Two of these plates stand back to back between the coils of a stepper motor and lead the flux to the rotor. Datum: the back face, motor axis, terminals toward +x.
- Eight poles, with faces at radius 5, round a 9.5 mm magnet of 16 poles that reaches 4.8 from the back face.
- The second plate is turned over about the x axis; its poles must then stand 11.25° from the first one's.
- The opposite ring has eight like poles halfway between these, and its sheet starts 5.2 from the back face.
- Coil bore: radius 5.95, widened to 6.3 beside the plate.
- Flux returns through the can, inner radius 11.2.
- Coil pegs of 1.97 mm at ±60° and studs of 1.67 mm at ±135°, all at radius 8.8, locate the plates.
- A terminal block, 8.4 wide, starts at x = 8.4.
- 4 million a year, one kind only.

One tool can serve both places if the first pole stands 5.625° from the x axis: turned over, it lands at -5.625°, and the two rings are 11.25° apart.

Mild steel, 0.8 mm thick, carries the flux, bends easily and suits a progressive die; zinc protects it. The poles are claws bent up from the bore's edge, 1.8 mm wide at the root and 0.8 at the tip. With this taper the gap to the opposite claws stays near 0.75 mm all along. Straight claws of 1.8 mm would leave under 0.2, and much of the flux would cross there instead of through the magnet. The tips end 1.0 mm short of the opposite sheet.

Reliefs run 0.65 mm past each bend so that it doesn't tear. The disc's radius of 11.15 mm leaves only 0.05 to the can for the flux to cross. A flat at x = 8.3 clears the terminal block. The peg and stud holes, 1.9 and 1.6 mm, are press fits.

CAD program (CadQuery, mm):

```python
"""Middle pole plate."""

from math import cos, hypot, radians, sin
import cadquery as cq

T = 0.8
BEND_R = 0.4
CORNER_R = 0.4
RELIEF = 0.65  # how far a cut runs past the root of a bend
CAN_R = 12
CLAWS = 8
CLAW_R = 5
CLAW_H = 3.4
CLAW_ROOT = 1.8  # just under the width of a magnet pole, for the detent
CLAW_TIP = 0.8
STEP_ANGLE = 360 / (4 * CLAWS)
MIDDLE_PHASE = STEP_ANGLE / 2  # turned over, the same plate stands one step off
PLATE_R = 11.15  # close to the can's wall, which carries the flux back
PLATE_FLAT = 8.3  # room for the terminal blocks
PEG_CIRCLE_R = 8.8
PEG_HOLE = 1.9
PEG_ANGLES = (60, -60)
STUD_HOLE = 1.6
STUD_ANGLES = (135, -135)


def polar(r, angle, centre=(0, 0)):
    return (centre[0] + r * cos(radians(angle)), centre[1] + r * sin(radians(angle)))


PEG_XYS = [polar(PEG_CIRCLE_R, a) for a in PEG_ANGLES]
STUD_XYS = [polar(PEG_CIRCLE_R, a) for a in STUD_ANGLES]


def square_bend(root, width):
    """The bend of a tab on +x that leaves the sheet at x = root."""
    centre = (root, T + BEND_R)
    return (
        cq.Workplane("XZ")
        .moveTo(root, 0)
        .threePointArc(polar(T + BEND_R, 225, centre), (root - T - BEND_R, T + BEND_R))
        .lineTo(root - BEND_R, T + BEND_R)
        .threePointArc(polar(BEND_R, 225, centre), (root, T))
        .close()
        .extrude(width / 2, both=True)
    )


def claw(root):
    """One tapered claw pole on +x, bent up from the sheet at x = root."""
    blade = (
        cq.Workplane("YZ")
        .workplane(offset=CLAW_R)
        .polyline([(-CLAW_ROOT / 2, T + BEND_R), (CLAW_ROOT / 2, T + BEND_R), (CLAW_TIP / 2, T + CLAW_H), (-CLAW_TIP / 2, T + CLAW_H)])
        .close()
        .extrude(T)
    )
    return square_bend(root, CLAW_ROOT).union(blade)


def middle_blank():
    flat = cq.Workplane().box(CAN_R, 2 * CAN_R, T, centered=(False, True, False)).translate((PLATE_FLAT, 0, 0))
    return cq.Workplane().circle(PLATE_R).extrude(T).cut(flat).edges("|Z").edges(">X").fillet(CORNER_R)


def pole_opening(phase):
    """The bore of a pole plate, with a relief between each two claws."""
    root, half = CLAW_R + T + BEND_R, CLAW_ROOT / 2
    corners = [(root + RELIEF, -half), (root, -half), (root, half), (root + RELIEF, half)]
    points = []
    for k in range(CLAWS):
        a = radians(phase + k * 360 / CLAWS)
        points += [(x * cos(a) - y * sin(a), x * sin(a) + y * cos(a)) for x, y in corners]
    return (
        cq.Workplane()
        .polyline(points)
        .close()
        .extrude(T)
        .edges("|Z")
        .filter(lambda e: hypot(e.Center().x, e.Center().y) > root + RELIEF)
        .fillet(CORNER_R)
    )


phase = MIDDLE_PHASE

plate = (
    middle_blank()
    .cut(pole_opening(phase))
    .faces(">Z")
    .workplane(origin=(0, 0, T))
    .pushPoints(PEG_XYS)
    .hole(PEG_HOLE)
    .pushPoints(STUD_XYS)
    .hole(STUD_HOLE)
)
pole = claw(CLAW_R + T + BEND_R)
for k in range(CLAWS):
    plate = plate.union(pole.rotate((0, 0, 0), (0, 0, 1), phase + k * 360 / CLAWS))

result = plate
```
